The last strip of a scissor arm carries the lamp's ball joint, and I'd like you to draw it.

Put the datum at its first pivot, with the second pivot 80 mm along x. Both are eyelets with 9.9 mm collars that leave 2 mm for this strip between their washers. The neighbouring strips are 16 mm wide and close edge to edge with it, so it can't be wider there.

The ball's centre belongs at x = 172, y = -12, and the ball's round stem, 10 mm thick, points back at 10 degrees to the line of the pivots. The stem ends 28 mm from the ball's centre, and has a slot 2.2 mm wide and 9 mm deep to take this strip. The two are brazed.

Allow for 18 N at the ball, in the plane of the strip. Dry indoor use, 3,000 a year.

Thickness is settled by the collars: 2 mm, which also fits the 2.2 mm slot with room for braze. Over both pivots the strip is straight and 16 mm wide, with a rounded end, so the arm can close.

To bring the ball to its place it cranks by 10 degrees, 25 mm past the second pivot, with large 100 mm radii at the knee. From there it tapers to 10 mm, the stem's own width, and ends in a tang 9 mm long that fills the slot.

The worst section is at the second pivot's 10 mm hole. The ball is 93 mm away, so 18 x 93 / 64.5 = 26 MPa. S355 is ample, and it brazes well.

The outline is laser cut, since 3,000 flat pieces don't justify a tool. Edges are tumbled. Zinc plating waits until after brazing, because the torch would burn it off.

The model, in CadQuery:

```python
"""Head link."""

from math import cos, radians, sin, tan
import cadquery as cq

PLATE = 2
PITCH = 80
LINK_W = 16
COLLAR_HOLE = 10
CRANK_AT, CRANK, CRANK_R, BALL_REACH = 25, 10, 100, 68
STUD_D = 10
STUD_L = 28
STUD_SLOT = 9


def polar(r, angle):
    return cq.Vector(r * cos(radians(angle)), r * sin(radians(angle)))


def head_link_outline():
    """Straight over both holes, then cranked toward -y and tapered to a tang for the ball stud."""
    knee, half = cq.Vector(PITCH + CRANK_AT, 0), LINK_W / 2
    along = lambda s, side: knee + polar(s, -CRANK) + polar(side, 90 - CRANK)
    shoulder, end, mitre = BALL_REACH - STUD_L, BALL_REACH - STUD_L + STUD_SLOT, half * tan(radians(CRANK / 2))
    points = [
        (0, -half), (knee.x - mitre, -half), along(shoulder, -STUD_D / 2), along(end, -STUD_D / 2 + 0.2),
        along(end, STUD_D / 2 - 0.2), along(shoulder, STUD_D / 2), (knee.x + mitre, half), (0, half),
    ]
    wire = cq.Workplane("XY").polyline(points).threePointArc((-half, 0), (0, -half)).close().val()
    corners = cq.selectors.BoxSelector((knee.x - 2, -LINK_W, -1), (knee.x + 2, LINK_W, 1))
    return (
        cq.Sketch()
        .face(wire)
        .vertices(corners)
        .fillet(CRANK_R)
        .reset()
        .push([(0, 0), (PITCH, 0)])
        .circle(COLLAR_HOLE / 2, mode="s")
        .reset()
    )


outline = head_link_outline()
t = PLATE

result = cq.Workplane("XY").placeSketch(outline).extrude(t)
```
